Inside each leg of a walking toy, two equal links keep the shoe level while the leg swings. They also carry the torso's weight. With four in a toy, 800,000 are needed a year.

Datum: the lower pivot's axis in the leg's middle plane; w toward the body.

- Lower pivot: a 2 mm steel pin in a slot of the shoe, 5.3 mm wide.
- Upper pivot: a 3 mm steel shaft, parallel to it and 34 mm away. It comes from the torso's wall at w = 8.3 and ends at w = -3.
- A rib of the leg at w = -3.3 may guide the link sideways. Another stands beside the bar at w = 2.2, 23 to 24 mm above the lower pivot.
- The link swings about 20 degrees each way, twice a second, without upkeep.
- A tension of 35 N, when a child pulls the shoe.
- The leg's stop strikes the upper end from the side with 134 N, between w = 5.8 and 7.3. It expects a round surface, 5 mm across.
- The second link stands 12.4 mm away, and motor leads run between them.

Both pivots turn on steel for the toy's whole life, so the link is acetal, which slides well without grease. It is moulded in one piece with its bores.

The bar is 2.6 x 4 mm, narrow fore and aft to leave room for the leads. At 35 N it carries 3.4 N/mm². The lower eye is 4.8 mm across and 5 mm wide, which leaves 0.15 mm on each side in the shoe's slot. Its bore is 2.1 mm.

The upper hub is much longer, from w = -3 to 7.3. This steadies the link on its shaft and brings the hub out to where the leg's stop strikes. There, the bore's chamfer leaves 1.2 mm of length under the stop. 134 N over this on the 3 mm shaft is about 37 N/mm², which acetal takes in compression. Sideways it has 0.3 mm to the leg's rib and 1 mm to the torso; the bar has 0.2 mm to the leg's other rib.

The upper bore is 3.08 mm at its outer end and widens to 3.3 mm toward the body, as draft for a long core pin. Chamfers help the shaft and pin in.

The part in CadQuery (millimetres):

```python
"""Parallel link."""

import math
import cadquery as cq

DRAFT = 1
RIB_DRAFT = 0.6
LEAD_IN = 0.3


def tan(degrees):
    return math.tan(math.radians(degrees))


LINK_SHAFT_D = 3
HIP_FACE = 7.3
LINK_LONG = 34
LINK_WIDE = 2.6
LINK_THICK = 4
LINK_EYE = 4.8
LINK_EYE_WIDE = 5
LINK_HUB = 5
LINK_HUB_END = 3
BORE = 2.1


def make_parallel_link():  # origin: its lower pivot, in the leg's middle plane; the body lies toward -x
    foot, top, bore = (0, 0, 0), (0, 0, LINK_LONG), LINK_SHAFT_D + 0.08
    slope = tan(RIB_DRAFT)

    bar = (
        cq.Workplane("YZ")
        .center(0, LINK_LONG / 2)
        .rect(LINK_WIDE, LINK_LONG)
        .extrude(LINK_THICK / 2, taper=DRAFT)
        .mirror("YZ", union=True)
    )

    eye_end = LINK_EYE_WIDE / 2
    eye_r = LINK_EYE / 2 - eye_end * slope
    eye = (
        cq.Workplane("XY", origin=foot)
        .polyline([(-eye_end, 0), (eye_end, 0), (eye_end, eye_r), (0, LINK_EYE / 2), (-eye_end, eye_r)])
        .close()
        .revolve(360, (0, 0), (1, 0))
    )

    hub = (
        cq.Workplane("XY", origin=top)
        .polyline([
            (-HIP_FACE, 0),
            (LINK_HUB_END, 0),
            (LINK_HUB_END, LINK_HUB / 2),
            (0, LINK_HUB / 2 + LINK_HUB_END * slope),
            (0, LINK_HUB / 2 + HIP_FACE * slope),
            (-HIP_FACE, LINK_HUB / 2),
        ])
        .close()
        .revolve(360, (0, 0), (1, 0))
    )

    foot_bore = cq.Workplane("YZ", origin=foot).circle(BORE / 2).extrude(LINK_EYE_WIDE, both=True)

    wide_end = bore / 2 + (HIP_FACE + LINK_HUB_END) * slope
    top_bore = (
        cq.Workplane("XY", origin=top)
        .polyline([(-HIP_FACE, 0), (LINK_HUB_END, 0), (LINK_HUB_END, bore / 2), (-HIP_FACE, wide_end)])
        .close()
        .revolve(360, (0, 0), (1, 0))
    )

    lead = LEAD_IN + 0.1
    mouth = (
        cq.Workplane("XY", origin=top)
        .polyline([(-HIP_FACE, 0), (-HIP_FACE + lead, 0), (-HIP_FACE + lead, bore / 2), (-HIP_FACE, bore / 2 + lead)])
        .close()
        .revolve(360, (0, 0), (1, 0))
    )

    return (
        bar.union(eye)
        .union(hub)
        .cut(foot_bore)
        .edges("%CIRCLE")
        .edges(cq.selectors.RadiusNthSelector(0))
        .chamfer(LEAD_IN)
        .cut(top_bore)
        .cut(mouth)
    )


result = make_parallel_link()
```
